We need the underside of a bench magnetic stirrer, 30,000 a year. It closes the housing from below and passes a 40 N vessel load to the bench. Millimetres; origin on the motor axis at bench level, front +y.

The upper housing meets it at z 6.8. The outline there is four R380 arcs reaching x ±75 (at y 23), y 83.5 and −72, with corners R28 in front and R24 behind. That housing's wall is 2.3 thick; above z 8 it leans inward 20°, and 34° at the front. Its four 6 mm bosses end at z 30, at x and y ±40, and take 2.9 × 13 tapping screws with 5.5 heads. Much of the load comes down there.

The motor, 35 across, ends at z 7, with a 6.2 boss down to z 5.8. It needs air. Liquid that gets in at the front and back must drain. Four self-adhesive rubber feet, 12 × 3, go underneath.

Load, screws and drainage all meet in this piece. It is moulded in ABS with a straight pull.

Four hollow wells rise from the floor to the bosses at z 30. They prop the upper housing and let short screws reach it: each head bears on a 2.2 mm web, leaving 10.8 mm of screw in the boss. The wells taper by 1° so that they leave the mould.

The floor is 2.2 mm thick with its top at z 4.7, which leaves 1.1 mm under the motor's boss. Ribs 2.5 mm high stiffen it. They reach z 7.2, so the middle one, which would touch the motor, stops short on either side of it.

A lip 1 mm thick and 1.5 mm high centres the upper housing with at least 0.2 mm of play a side. Thirty-six slots, 12 × 2 mm, drain and ventilate. Recesses 0.5 mm deep place the feet. The rim is about 3.7 mm thick, so sink marks there need watching.

The part in build123d (millimetres):

```python
"""Base."""

from math import radians, tan
from build123d import *

HEIGHT, SEAM, BOTTOM = 45, 6.8, 2.5
KNEE = SEAM + 1.2  # the sloping walls end in an upright band
TOP_W, TOP_L, WIDEST_Y = 123, 117, 23
BOW = 380
BACK_R = 24
FRONT_R = 28
SLOPE, FRONT_SLOPE, DRAFT = 20, 34, 1
PLAY = 0.2
WALL = 2.3
FLOOR = 2.2
ROOT_R = 0.5
BASE_BAND, BASE_TUCK = 2, 0.8
LEDGE, LIP_T, LIP_H = WALL + PLAY, 1, 1.5
RIB_T = 1.2
BASE_RIB_H = 2.5
BOSS_PITCH = 80
BOSS_Z = 30
SCREW_HOLE = 3.4
WELL_D, WELL_WALL = 7, 1.5
VENT_L, VENT_W, VENT_PITCH, VENTS, VENT_ROWS = 12, 2, 6, 9, (-54, -28, 28, 60)
FOOT_D, FOOT_H = 12, 3
FEET = [(x, y) for x in (-52, 52) for y in (-50, 60)]
MOTOR_D = 35
UP = (Align.CENTER, Align.CENTER, Align.MIN)


def flare(z, slope):
    """How far a wall stands outside the top edge at height z."""
    return (HEIGHT - max(z, KNEE)) * tan(radians(slope))


def plan(z, inset=0):
    """The case's outline at height z: four bows and four corner radii."""
    side = TOP_W / 2 + flare(z, SLOPE) - BOW
    front, back = (TOP_L / 2 + flare(z, slope) - BOW for slope in (FRONT_SLOPE, SLOPE))
    with BuildSketch(Plane.XY.offset(z)) as outline:
        Rectangle(BOW, BOW)
        for centre in (side, WIDEST_Y), (-side, WIDEST_Y), (0, front), (0, -back):
            with Locations(Pos(*centre) * Rot(Z=45)):
                Circle(BOW - inset, mode=Mode.INTERSECT)
        fillet(outline.vertices().group_by(Axis.Y)[0], BACK_R - inset)
        fillet(outline.vertices().group_by(Axis.Y)[-1], FRONT_R - inset)
    return outline.sketch


def level(part, z):
    """A part's edges at height z."""
    return part.edges().filter_by_position(Axis.Z, z - 0.01, z + 0.01)


floor = BOTTOM + FLOOR
spread = (BOSS_Z - floor) * tan(radians(DRAFT))
with BuildPart() as ribs:
    with BuildSketch(Plane.XY.offset(floor)):
        with GridLocations(0, BOSS_PITCH / 2, 1, 3):
            Rectangle(2 * TOP_W, RIB_T)
        with GridLocations(BOSS_PITCH, 0, 2, 1):
            Rectangle(RIB_T, 2 * TOP_L)
        Rectangle(MOTOR_D + 4, MOTOR_D, mode=Mode.SUBTRACT)
    extrude(amount=BASE_RIB_H)
    draft(ribs.faces().filter_by(Plane.XY, reverse=True), Plane.XY.offset(floor), DRAFT)
    extrude(plan(floor, LEDGE + LIP_T / 2), BASE_RIB_H, mode=Mode.INTERSECT)
with BuildPart() as base:
    loft([plan(BOTTOM, BASE_TUCK), plan(SEAM - BASE_BAND, 0.1), plan(SEAM)], ruled=True)
    loft([plan(SEAM, LEDGE), plan(SEAM + LIP_H, LEDGE)])  # locating lip
    loft([plan(floor, LEDGE + LIP_T + 0.3), plan(SEAM + LIP_H, LEDGE + LIP_T)], mode=Mode.SUBTRACT)
    add(ribs.part)
    with GridLocations(BOSS_PITCH, BOSS_PITCH, 2, 2):  # screw wells, which also prop the upper housing
        with Locations((0, 0, floor)):
            Cone(WELL_D / 2 + WELL_WALL + spread, WELL_D / 2 + WELL_WALL, BOSS_Z - floor, align=UP)
            Cylinder(SCREW_HOLE / 2, BOSS_Z, align=UP, mode=Mode.SUBTRACT)
        with Locations((0, 0, BOTTOM)):
            Cone(WELL_D / 2 + spread, WELL_D / 2, BOSS_Z - floor, align=UP, mode=Mode.SUBTRACT)
    fillet(level(base, floor), ROOT_R)
    with BuildSketch(Plane.XY.offset(floor)):  # slots air the motor and drain what gets in at the front and back
        with Locations(*[(0, y) for y in VENT_ROWS]), GridLocations(VENT_PITCH, 0, VENTS, 1):
            SlotOverall(VENT_L, VENT_W, rotation=90)
    extrude(amount=-FLOOR, taper=3 * DRAFT, mode=Mode.SUBTRACT)
    with Locations(*FEET):  # recesses for the feet
        Cylinder(FOOT_D / 2 + PLAY, FOOT_H, align=UP, mode=Mode.SUBTRACT)

result = base.part
```
